Three of these carry a cable tray behind a horizontal arm, so the yearly need is 600. Measure from the arm's flat, upright back face and from the plane of the tray's underside.

- The arm has two M5 threads, one above the other, 31.5 and 67.5 mm above the tray's underside.
- The tray runs parallel to the arm and covers 58.5 to 138.5 mm from its back face. It has M5 nuts in slots at 66.5 and 130.5 mm, reached from below.
- Each support must bear 150 N at the tray's outer edge, from someone leaning on it.
- The arm travels, so the screws must stay tight under repeated starts and stops. Indoor air, ordinary dust.

A plate under the tray and a leg up the arm's back make a simple angle. It is laser cut from 4 mm S355, bent once, deburred and powder coated; 600 a year does not call for a press tool.

The plate reaches 138.5 mm, the tray's full width, so both slot nuts are used and the outer edge is supported. The leg is 81 mm high and takes both arm screws, 36 mm apart. All four holes are 5.5 mm. The screws grip little more than the 4 mm sheet and so stretch little; all four need a thread-locking patch to stay tight as the arm starts and stops.

The bend is the weakest place. With 150 N at the outer edge the leg sees 150 × 136.5 ≈ 20.5 N m. A 50 × 4 mm section has a modulus of 133 mm³, so the stress is about 155 MPa, under half of S355's yield. The inside bend radius is 8 mm, twice the thickness.

CAD program (build123d, mm):

```python
"""Tray angle. y runs out from the arm's back face, and z up from the plate's underside, 4 below the tray's underside."""

import math
from collections import namedtuple
from types import SimpleNamespace as Sizes
from build123d import *

PITCH = {3: 0.5, 4: 0.7, 5: 0.8, 6: 1, 8: 1.25}
TAP_DRILL = {3: 2.5, 4: 3.3, 5: 4.2, 6: 5, 8: 6.8}
CLEARANCE = {3: 3.4, 4: 4.5, 5: 5.5, 6: 6.6, 8: 9}
DRILL_POINT = 140
LEAD_IN = 0.4
DOWEL = Sizes(d=5, length=12, hole=7, slot=2)
RAIL_20 = Sizes(w=20, h=17.5, pitch=60, screw=(5, 20), sink=8.5, kg_per_m=2.2, block=(77.5, 44, 30), steel=50.5, under=4.6,
                holes=(36, 32), thread=6, block_screw=(5, 16), grip=11, block_grams=300)
RAIL_15 = Sizes(w=15, h=12.5, pitch=60, screw=(4, 20), sink=5.3, kg_per_m=1.25, block=(56.8, 34, 24), steel=39.8, under=4.5,
                holes=(26, 26), thread=6, block_screw=(4, 12), grip=7, block_grams=150)
SCREW_25 = Sizes(d=25, nut=40, flange=62, flats=48, flange_t=12, circle=51, nut_screw=(6, 25), kg_per_m=3.5,
                 fixed=(15, 35, 11), fixed_name="7202", floating=(15, 32, 9), floating_name="6002", clip_groove=14.3, collar=19,
                 spacer=(20, 6), lock_nut=(25, 8), stub=12, coupling=(40, 55), engaged=21,
                 nose=28, window_cutter=16, retainer_t=4, retainer_bore=29, retainer_circle=45, retainer_screw=(4, 12))
SCREW_16 = Sizes(d=16, nut=28, flange=48, flats=40, flange_t=10, circle=38, nut_screw=(5, 20), kg_per_m=1.4,
                 fixed=(12, 28, 8), fixed_name="7001", floating=(10, 26, 8), floating_name="6000", clip_groove=9.6, collar=13,
                 spacer=(16.5, 5), lock_nut=(22, 8), stub=10, coupling=(30, 35), engaged=15,
                 nose=21.5, window_cutter=12, retainer_t=3, retainer_bore=22, retainer_circle=36, retainer_screw=(3, 10))
FRAME_80 = Sizes(side=80, pilot=70, circle=90, thread=6, flange=8, shaft=(19, 35), notch=8, face=40)
FRAME_60 = Sizes(side=60, pilot=50, circle=70, thread=5, flange=6, shaft=(14, 30), notch=7, face=29.5)
BUFFER_20 = Sizes(name="Large bumper", d=20, length=15, stud=(6, 10), gap=11, grams=10)
BUFFER_15 = Sizes(name="Bumper", d=15, length=10, stud=(4, 6), gap=11, grams=4)
X = Sizes(name="X", length=1178, width=170, height=90, wall_top=50, wall_lip=(80, 55.5), groove=32,
          flat=57.5, eave=(71.5, 78.5), lip=74, cover_screw_y=33, crown=(22, 12), cap_screws=((78.5, 6.5), (81.5, 46)),
          centre=905, wing=130, wing_in=73, wing_out=85, wing_top=93, sensors=(92, 828, 914),
          travel=(725, 75), wall=7, floor=10, channel=40, seat=22, pocket=(44, 5), cover_t=2.5, axis=46,
          rail=RAIL_20, rail_y=54, rail_span=(25, 1055), blocks=(-90, 10), flag="Long flag", flag_at=-49, blade=20, blade_at=-28,
          body=(-130, 50), side=76, belly=(25, 22), deck=72, hump=None, nut_notch=32, nut_depth=18, rear_notch=80,
          pad_y=79, pad_thread=6, pad_holes=(-41, -20, 20, 41), buffer=BUFFER_20, bumper=(45, 62), grease=(-86, 12, 67.5),
          screw=SCREW_25, lead=10, nut_length=85, nut_turn=90, nut_grams=560,
          end_block=24, foot=70, foot_top=72, foot_screw=(6, 25), foot_grip=13, end_screws=(16.5, 60), end_dowels=(7, 52),
          housing_y=60, housing_rows=(-32, -8),
          frame=FRAME_80, motor_face=1095, plate=0, motor_length=97, encoder=28, plugs=(42, 84), motor_screw=(6, 20),
          watts=750, motor_grams=2200, rated=1281, speed=400)
Y = Sizes(name="Y", length=956, width=135, height=77, wall_top=46, wall_lip=(63.5, 50.5), groove=27.5,
          flat=33, eave=(52.5, 66), lip=61, cover_screw_y=25, crown=(19.5, 13), cap_screws=((61, 6.5), (64, 41)),
          centre=716, wing=140, wing_in=55, wing_out=67.5, wing_top=79, sensors=(84, 705, 733),
          travel=(612, 15), wall=6.5, floor=16.5, channel=23, seat=20, pocket=(34.5, 8), cover_t=2.5, axis=39,
          rail=RAIL_15, rail_y=42, rail_span=(26, 810), blocks=(-28, 30), flag="Wide flag", flag_at=-9, blade=20, blade_at=0,
          body=(-59, 59), side=59.5, belly=(19, 20), deck=59.5, hump=None, nut_notch=30.5, nut_depth=14, rear_notch=19,
          pad_y=61, pad_thread=6, pad_holes=(-62.5, -34, 34, 62.5), buffer=BUFFER_15, bumper=(38.5, 51.5), grease=(-24.5, 8, 56.5),
          screw=SCREW_16, lead=10, nut_length=57, nut_turn=0, nut_grams=220,
          end_block=24, foot=54, foot_top=59, foot_screw=(5, 20), foot_grip=10, end_screws=(16.5, 47.5), end_dowels=(7, 42),
          housing_y=47.5, housing_rows=(-62, -8),
          frame=FRAME_60, motor_face=881, plate=0, motor_length=86, encoder=28, plugs=(42, 71), motor_screw=(5, 16),
          watts=400, motor_grams=1100, rated=680, speed=450)
ADAPTER_T = 15
ROOT = Sizes(x=(-75, 298), y=(901, 959), z=(X.wing_top + ADAPTER_T, 265), groove_y=950, ports=((937, 259), (914, 114), (946, 114)),
             front=8, rear=6, deck=7, foot=16, foot_t=5, screws_x=(-55, 25, 105, 185, 265), dowels_x=(-15, 225))
SHEET, SHEET_R, LEG_CORNER = 4, 8, 3  # thickness, inside bend radius, and corner radius of the leg
Y_TIP_X = 892
Y_MID_Z = ROOT.z[1] - Y.width / 2
X.place = Plane((0, 0, 0), x_dir=(0, 1, 0), z_dir=(0, 0, 1)).location
Y.place = Plane((Y_TIP_X, ROOT.y[0], Y_MID_Z), x_dir=(-1, 0, 0), z_dir=(0, -1, 0)).location
TRAY = Sizes(deck=12, height=24, wall=2.5, mouth=6, slot=10.5, edge_slot=8, under_lip=2)
Y_TRAY = Sizes(length=648, half=40, slots=(-16.5, 16.5), mid=999.5, z=148, start=169, brackets=(342, 552, 762))
TRAY_ANGLE = Sizes(width=50, top=225, screws=18)
SOCKET = Sizes(d=12, hole=12.3, flat=5.3, length=17, flange=16, flange_t=3, back=13, nut=3, bore=(9, 8))
Holes = namedtuple("Holes", "kind d depth up points through along", defaults=[False, None])
DOWN = (0, 0, -1)
AHEAD = (1, 0, 0)
RIGHT = (0, -1, 0)


def pilot_drill(h):
    """Diameter and full depth of the drill that opens a hole."""
    if h.kind == "tap":
        return TAP_DRILL[h.d], h.depth + 3 * PITCH[h.d]
    if h.kind == "ream":
        return round(h.d - 0.2, 1), h.depth + 1
    return h.d, h.depth


def hole_shape(h):
    r = h.d / 2
    outline = [(0, 0), (r + LEAD_IN, 0), (r, -LEAD_IN)] if h.kind in ("ream", "bore") else [(0, 0), (r, 0)]
    outline.append((r, -h.depth))
    if h.through or h.kind in ("bore", "sink"):
        outline.append((0, -h.depth))
    else:
        d, depth = pilot_drill(h)
        if d < h.d:
            outline += [(d / 2, -h.depth), (d / 2, -depth)]
        outline.append((0, -depth - d / 2 / math.tan(math.radians(DRILL_POINT / 2))))
    with BuildPart() as shape:
        revolve(Plane.XZ * outlined(outline), Axis.Z)
    return shape.part


def slot_shape(h):
    with BuildPart() as shape:
        for width, depth, taper in ((h.d, h.depth, 0), (h.d + 2 * LEAD_IN, 2 * LEAD_IN, 45)):
            with BuildSketch(Plane.XY.reverse()):
                SlotCenterToCenter(DOWEL.slot, width)
            extrude(amount=depth, taper=taper)
    return shape.part


def keyed_section():
    """A socket's hole, with its flat toward +x."""
    with BuildSketch() as sketch:
        Circle(SOCKET.hole / 2)
        with Locations((SOCKET.flat + (SOCKET.hole - SOCKET.d) / 2, 0)):
            Rectangle(SOCKET.d, SOCKET.d, align=(Align.MIN, Align.CENTER), mode=Mode.SUBTRACT)
        fillet(sketch.vertices().group_by(Axis.X)[-1], 2.5)
    return sketch.sketch


def keyed_shape(h):
    with BuildPart() as shape:
        extrude(keyed_section(), h.depth, dir=DOWN)
    return shape.part


def cut_holes(table):
    for h in table:
        shape = {"slot": slot_shape, "keyed": keyed_shape}.get(h.kind, hole_shape)(h)
        with Locations(*[Plane(p, x_dir=h.along, z_dir=h.up).location for p in h.points]):
            add(shape, mode=Mode.SUBTRACT)


def outlined(points):
    """A face through the points; a third number rounds that corner."""
    flat = [p[:2] for p in points]
    area = sum(a[0] * b[1] - b[0] * a[1] for a, b in zip(flat, flat[1:] + flat[:1]))
    with BuildSketch() as sketch:
        Polygon(*(flat if area > 0 else flat[::-1]), align=None)
        for x, y, radius in (p for p in points if len(p) == 3):
            fillet(sketch.vertices().sort_by_distance((x, y, 0))[0], radius)
    return sketch.sketch


def angle_section(a, b, t, r):
    """A bent angle with its heel at the origin and its legs a and b along the two axes."""
    u, v = math.copysign(t, a), math.copysign(t, b)
    return outlined([(0, 0, r + t), (a, 0), (a, v), (u, v, r), (u, b), (0, b)])


def tray_nut_lines(tray):
    return [tray.mid + s * (tray.half - TRAY.edge_slot) for s in (-1, 1)]


Bracket = namedtuple("Bracket", "t r leg_x leg plan plate_holes leg_holes taps sockets", defaults=[(), ()])


def tray_angle_sizes():
    a, heel = TRAY_ANGLE, Y_TRAY.z - SHEET
    half, reach = a.width / 2, Y_TRAY.mid + Y_TRAY.half - ROOT.y[0]
    return Bracket(SHEET, SHEET_R, (-half, half), a.top - heel, [(-half, reach, 4), (half, reach, 4)],
                   [(0, y - ROOT.y[0], CLEARANCE[5]) for y in tray_nut_lines(Y_TRAY)],
                   [(0, Y_MID_Z + s * a.screws - heel, CLEARANCE[5]) for s in (-1, 1)])


b = tray_angle_sizes()

with BuildPart() as part:
    extrude(Plane.YZ * angle_section(max(p[1] for p in b.plan), b.leg, b.t, b.r), 250, both=True)
    extrude(outlined([(b.leg_x[0], 0), *b.plan, (b.leg_x[1], 0)]), b.leg, mode=Mode.INTERSECT)
    fillet(part.edges().filter_by(Axis.Y).group_by(Axis.Z)[-1], LEG_CORNER)
    cut_holes([Holes("drill", d, b.t, DOWN, [(x, y, 0)], True) for x, y, d in (*b.plate_holes, *b.taps)])
    cut_holes([Holes("drill", d, b.t, RIGHT, [(x, 0, z)], True) for x, z, d in b.leg_holes])
    cut_holes([Holes("keyed", SOCKET.hole, b.t, RIGHT, [(x, 0, z)], True, AHEAD) for x, z in b.sockets])

result = part.part
```
